Part of a robot's joint drive: it takes the torque from the reducer to the limb. Peak 300 N m, 90 rpm, either way. Heights count from the housing's mounting face, outward positive.

Neighbours:
- Crossed roller bearing: inner ring 70 mm bore, 8 mm wide, from −9 to −1. Its thin ring may not be pressed on, only clamped by its faces.
- Reducer's carrier, whose face lies on that ring at −9: three planet pins, 8 mm, on a 45 mm circle, standing out 5.5 mm, relieved so that they bear only round the circle, on lands 4.1 mm wide; three M6 threads on a 56 mm circle, midway between the pins.
- Lip seal from 1 to 5, for a 74 mm shaft.
- Limb: lies at height 10, with a 40 mm bore, six M6 screws on a 56 mm circle and a 3 mm dowel, which stands on the same circle midway between two of the screws, in line with a planet pin.

400 a year, as each robot has four.

Every function here is round about one axis, so the flange is turned from 7075-T6 and then drilled, tapped and reamed on the mill.

The bearing's ring slides on with 0.02 mm of play. The seat is 7.9 mm long for an 8 mm ring, so three M6 screws pull the carrier against the ring, and the ring against the flange's 74 mm collar. The collar is also the seal's running surface. Bare 7075-T6 has about 150 HB, where a lip seal's shaft wants 45 HRC, or about 420 HB, so the lip would wear a groove and leak. The collar is therefore turned 0.05 mm under size, polished to Ra 0.4 and plated with electroless nickel 0.025 mm thick, which brings it back to 74 mm, with all else masked. As plated, the nickel has about 500 HV, or 49 HRC. A hard-anodised layer has only about 400 HV on this alloy, or 41 HRC.

The planet pins carry the torque. At peak each takes 300 / (3 × 0.0225) = 4.4 kN, which is about 230 MPa under the 4.1 × 4.7 mm of a land that bear between the chamfers, so the holes are reamed and held closely in position.

The carrier's screw heads are sunk 12 mm deep between the limb's six threads, on the same 56 mm circle, with 6 mm of metal between. A 2.5 mm high pilot centres the limb.

The model, in CadQuery:

```python
"""Output flange A."""

import cadquery as cq

PITCH = {2: 0.4, 2.5: 0.45, 3: 0.5, 4: 0.7, 5: 0.8, 6: 1, 8: 1.25, 10: 1.5}
CLEARANCE = {2: 2.4, 2.5: 2.9, 3: 3.4, 4: 4.5, 5: 5.5, 6: 6.6}
COUNTERBORE = {2: 4.2, 2.5: 5, 3: 6, 4: 7.5, 5: 9, 6: 11}
PLAY = 0.04
LEAD_IN = 0.4
NIP = 0.1  # a seat is so much shorter than the ring that is clamped on it
SLIP = 0.02  # off the seat of a crossed roller bearing (g6), whose thin rings are clamped by their faces and bear no interference

# The joint drive's axis is z, its mounting face z = 0, and its output looks up.
shaft = 70  # bore of the crossed roller bearing
wide = 8  # its width
collar_d = 74  # on the output flange, where the seal runs
plate = 9  # thickness of the link under the housing
pilot_d = 40  # on the output flange
out_circle = 56
out_screw = 6
carrier_screw = 6
pin = 8  # the carrier's planet pins
module, sun, ring = 1, 18, 72  # output stage: module, teeth of the sun, teeth of the ring

ROLLER_Z = -1
PILOT_HIGH = 2.5
CARRIER_SCREW_LONG = 16
PLANET_PIN_LONG = 5.5
DOWEL = 3

out = plate + 1
gear_z = ROLLER_Z - wide
carrier_seat = gear_z + CARRIER_SCREW_LONG - 1.5 * carrier_screw  # the height of those screws' heads
pin_circle = module * (ring + sun) / 2


def turned(profile):
    """A round piece, revolved about z from its half section through (r, z)."""
    return cq.Workplane("XZ").polyline(profile).close().revolve(360, (0, 0, 0), (0, 1, 0))


def holes(places, profile):
    """Holes of the profile (r, depth)."""
    tool = turned([(0, 0), *((r, -deep) for r, deep in profile)])
    return places.eachpoint(tool.val(), True)


def reamed(places, d, depth):
    """Blind holes for pins, with a lead-in and the drill's end."""
    r = d / 2 - 0.1
    return holes(places, [(d / 2 + LEAD_IN, 0), (d / 2, LEAD_IN), (d / 2, depth), (r, depth),
                          (r, depth + 0.7), (0, depth + 0.7 + 0.364 * r)])


def tapped(places, m, depth):
    """Blind threads, with the tap drill's hole beyond them."""
    r, end = (m - PITCH[m]) / 2, depth + 2 * PITCH[m]
    return holes(places, [(m / 2, 0), (m / 2, depth), (r, depth), (r, end), (0, end + 0.364 * r)])


def make_output_flange():
    """Three screws draw the carrier against the bearing's inner ring, and that against the collar. They also draw in the planet pins, which carry the torque.
    The collar is drawn with its nickel, 0.025 thick, which the seal runs on."""
    r, collar, pilot, back = (shaft - SLIP) / 2, collar_d / 2, (pilot_d - PLAY) / 2, gear_z + NIP
    top = out + PILOT_HIGH
    face = cq.Workplane("XY", origin=(0, 0, out))
    underside = cq.Workplane(cq.Plane((0, 0, back), (1, 0, 0), (0, 0, -1)))

    body = turned([
        (0, back), (r - LEAD_IN, back), (r, back + LEAD_IN), (r, ROLLER_Z),
        (collar, ROLLER_Z), (collar, out - 0.6), (collar - 0.6, out), (pilot, out),
        (pilot, top - LEAD_IN), (pilot - LEAD_IN, top), (0, top),
    ])
    body = body.cut(tapped(face.polarArray(out_circle / 2, 30, 360, 6), out_screw, 2 * out_screw + 2))
    body = body.cut(reamed(face.pushPoints([(out_circle / 2, 0)]), DOWEL, 5))
    body = (
        body.copyWorkplane(face)
        .polarArray(out_circle / 2, 60, 360, 3)
        .cboreHole(CLEARANCE[carrier_screw], COUNTERBORE[carrier_screw], out - carrier_seat)
    )
    return body.cut(reamed(underside.polarArray(pin_circle / 2, 0, 360, 3), pin, PLANET_PIN_LONG + 0.5))


result = make_output_flange()
```
